- The still face against which a holding brake clamps its friction disc. Datum: that face.
- Disc: rubs between 33 and 38 mm diameter, pressed with 151 N.
- Three M3 screws on a 44 mm circle at 30°, 150° and 270° hold the part against spacers 5 mm across, which stand on the datum.
- A square hub, 25.2 mm over its rounded corners, turns in the middle.
- Three M3 screws of the housing pass on the same circle at 90°, 210° and 330°. A plug of 4.4 x 3.2 mm passes on it at 314°.
- Room: a bore round it that narrows to 51.9 mm; fixed metal 2.4 mm in front of the datum, but 4.6 mm where the heads of the part's own three screws stand, 1.65 mm high.
- Dry, about 100 °C; 50,000 a year.

This is a flat steel washer with gaps, so it is blanked from DC01, plated, and then ground on the face that rubs.

It is 1.9 mm thick, which leaves 0.5 mm to the metal in front, and 51.2 mm across, at least 0.3 mm clear of the bore all round. The 27 mm hole clears the hub's corners by 0.9 mm. Three 3.2 mm holes take the screws, each of which holds 151 / 3 = 50 N of spring force.

Two housing screws pass through open slots 4.2 mm wide. The third lies close to the plug, so one gap 10.5 mm wide serves both. That gap starts at 19.3 mm radius, just outside the disc's 19 mm, and the disc keeps its full ring of contact.

The part in CadQuery (millimetres):

```python
"""Fixed plate; z = 0 is its front face, and the disc rubs on the face at z = FIXED_T, the brief's datum."""

import math
import cadquery as cq

BRAKE_PCD, SPACER_ANGLE, THROUGH_ANGLE, CLOSE_HOLE = 44, 30, 90, 3.2
LEAD_ANGLE = 314
FIXED_T = 1.9
FIXED_D = 51.2
FIXED_HOLE = 27
PASS_W, PASS_D, PASS_SLOT = 10.5, 38.6, 4.2


def polar(r, angle):
    return r * math.cos(math.radians(angle)), r * math.sin(math.radians(angle))


def circle_of(pcd, count, start=0):
    return [polar(pcd / 2, start + k * 360 / count) for k in range(count)]


SPACERS = circle_of(BRAKE_PCD, 3, SPACER_ANGLE)

# A gap lets the brake's plug and one housing screw pass.
gap = (
    cq.Workplane("XY")
    .transformed(rotate=(0, 0, (LEAD_ANGLE + THROUGH_ANGLE + 240) / 2))
    .center(FIXED_D / 2, 0)
    .rect(FIXED_D / 2, PASS_W)
    .extrude(FIXED_T)
    .cut(cq.Workplane("XY").circle(PASS_D / 2).extrude(FIXED_T))
    .edges("|Z")
    .fillet(1)
)

plate = (
    cq.Workplane("XY")
    .circle(FIXED_D / 2)
    .circle(FIXED_HOLE / 2)
    .pushPoints(SPACERS)
    .circle(CLOSE_HOLE / 2)
    .extrude(FIXED_T)
    .cut(gap)
)

for angle in (THROUGH_ANGLE, THROUGH_ANGLE + 120):
    slot = (
        cq.Workplane("XY")
        .pushPoints([polar(BRAKE_PCD / 2 + PASS_W / 2, angle)])
        .slot2D(PASS_W + PASS_SLOT, PASS_SLOT, angle)
        .extrude(FIXED_T)
    )
    plate = plate.cut(slot)


def at_rim(edge):
    c = edge.Center()
    return abs(math.hypot(c.x, c.y) - FIXED_D / 2) < 0.01 and abs(c.y) > 0.01


result = plate.edges("|Z").filter(at_rim).fillet(1.5)
```
